Finger piece for the spring latch of a plug-in power supply.

- It goes on a flat steel tang, 9 high and 1 thick, which may be pierced. The tang's tip points out of the module, 19.3 in front of its face; the flat part begins 8.6 in front.
- The finger pushes sideways, from the right, toward the mains inlet. Expect up to 15 N and about 5.5 mm of travel.
- The tang's outer, right-hand side is 23 mm right of the inlet's axis. Plugs up to 29 mm wide must go in while the latch is at rest, yet any plug from 24 mm up must block the push.
- The inlet's flange stands 3 mm out of the face, and the grip passes in front of it.
- The tang passes through the module's face before this piece is fitted.
- Flame-retardant, black, 100,000 a year.

The plug sets the depth. The grip's inner side lies 8.1 mm inward of the tang's outer face, which is 14.9 from the inlet's axis. A 29 mm plug clears it by 0.4 mm. A 24 mm plug lets it move only 2.9, short of the 5.5 that release needs.

It is a hollow cap in PC-ABS V0, 13.8 long and 14.6 high. The hollow is 9.8 high at its mouth, open toward the inlet and the module, and takes the tang with 0.3 mm to spare above and below. The cap's floor lies on the tang's outer side, so the finger's push goes straight into the steel.

Two 2 mm pegs pass through the tang and are staked hot to 3.5 mm heads. That needs no screws and can be done with the latch in place. Four ribs, 1.4 high, give the finger hold. The rear face leans 4 degrees, where the mould halves shut on each other; the outer walls have 0.7 degrees of draft.

The part in OpenSCAD (millimetres):

```openscad
/*
Latch grip. Stepped cap with four ribs under the finger; it lies on the tang, and two pegs pass through that and are staked hot.

x runs to the right from the grip's inner side, 14.9 right of the inlet's axis; y runs toward the module from 8 in front of its face; z runs up from the tang's mid-height.
GRIP_X and TANG_X alone count from the module's middle, 21.5 left of the inlet's axis.
*/

$fn = 96;
eps = 0.01;

LEAF_T = 1;
TANG_W = 9;
GRIP_X = 36.4;
GRIP_W = 11.2;
GRIP_L = 13.8;
GRIP_H = 14.6;
GRIP_NOSE = 5.5;
GRIP_STEP = 0.7;
GRIP_RIBS = [[-12.6, 2.2], [-9, 1.6], [-6.2, 1.6], [-2.5, 3.2]];  // y and width of each
GRIP_RIB_H = 1.4;
GRIP_WALL = 2;
SHUT_OFF = 4;
TANG_X = 44;
GRIP_PEGS_Y = [-4.2, -8.6];
GRIP_PEG = 2;
GRIP_PEG_HEAD = 3.5;
GRIP_PEG_H = 1;
DRAFT = 0.7;

staked = true;

seat = TANG_X + LEAF_T / 2 - GRIP_X;
face = GRIP_W - GRIP_RIB_H;
peg_l = LEAF_T + (staked ? eps : GRIP_PEG_H * pow(GRIP_PEG_HEAD / GRIP_PEG, 2));

// Drafted block from x0 to x1, sized at x = 0; its far end bulges past y1, clear of the grip
module block(y0, y1, width, r, x0 = 0, x1 = GRIP_W) {
    rotate([90, 0, 90])
        hull()
            for (y = [y0 + r, y1], z = [-1, 1] * (width / 2 - r))
                translate([y, z, x0])
                    cylinder(h = x1 - x0, r1 = r - x0 * tan(DRAFT), r2 = r - x1 * tan(DRAFT));
}

// Rib with rounded tip, rooted in the cap
module rib(y, w) {
    lean = GRIP_RIB_H / tan(85);
    tip = w / 2 - lean;
    root = w / 2 + lean;
    offset(r = 0.6) offset(delta = -0.6)
        polygon([
            [face - GRIP_RIB_H, y - root],
            [GRIP_W, y - tip],
            [GRIP_W, y + tip],
            [face - GRIP_RIB_H, y + root]
        ]);
}

module plan() {
    polygon([
        [0, 0],
        [0, -GRIP_L - 1],
        [face, -GRIP_L - 1],
        [face, -face * tan(SHUT_OFF)]
    ]);
    for (r = GRIP_RIBS)
        rib(r[0], r[1]);
}

module hollow() {
    block(GRIP_WALL - GRIP_L, 2, TANG_W + 0.8, 0.8, -eps, seat);
}

module peg() {
    translate([seat - peg_l, 0, 0])
        rotate([90, 0, 90])
            cylinder(h = peg_l + eps, d = GRIP_PEG);
    if (staked)
        translate([seat - LEAF_T - GRIP_PEG_H, 0, 0])
            rotate([90, 0, 90])
                cylinder(h = GRIP_PEG_H, d = GRIP_PEG_HEAD);
}

module grip() {
    difference() {
        intersection() {
            union() {
                block(GRIP_NOSE - GRIP_L, 1, GRIP_H, 0.6);
                block(-GRIP_L, 1, GRIP_H - 2 * GRIP_STEP, 1.2);
            }
            linear_extrude(2 * GRIP_H, center = true)
                plan();
        }
        hollow();
    }
    for (y = GRIP_PEGS_Y)
        translate([0, y, 0])
            peg();
}

grip();
```
